A hand lever is held on a valve stem by one M4 x 10 screw, and the screw's pull has to get past the hole in the lever. This part does that.

Datum is the lever's flat top, about 18 mm across. In its middle is a 9 mm square hole with 0.5 mm corner radii, so 12.3 mm over the corners. The stem ends 2.95 mm down inside it. Above your part comes a spring washer, 4.1 mm bore, 7 mm outside and 1.2 mm thick, then the screw head. The screw needs at least 4 mm of thread in the stem. Reckon on about 2 kN of pull. The lever is a soft casting, and the valve stands in the rain. Yearly need: 20,000.

The spring washer is smaller than the square hole, so this ring works as a bridge, not just as a spacer. It must reach past 12.3 mm; at 13.5 mm outside it lands on the casting all round, corners included. The bore is 4.3 mm for the M4 screw.

Thickness is a trade against thread: at 1.2 mm the screw still has 4.65 mm in the stem. Bending over the hole at 2 kN then comes to roughly 600 MPa, at which soft steel would dish and let the screw go slack. So the ring is C45, hardened and tempered to 300 to 370 HV, where it yields at 750 MPa or more. The ordinary hardened and tempered state, good for only about 490 MPa, is not enough.

It is pierced and blanked in one stroke from soft strip, then hardened and tempered, tumbled to take off the burrs and zinc plated.

The model, in FreeCAD:

```python
"""Top washer."""

import FreeCAD as App
import Part
from FreeCAD import Vector

WASHER_D, WASHER_BORE, WASHER_T = 13.5, 4.3, 1.2
outside = WASHER_D
bore = WASHER_BORE
thickness = WASHER_T

ring = Part.makeCylinder(outside / 2, thickness)
ring = ring.cut(Part.makeCylinder(bore / 2, thickness))

result = ring
Part.show(result)
```
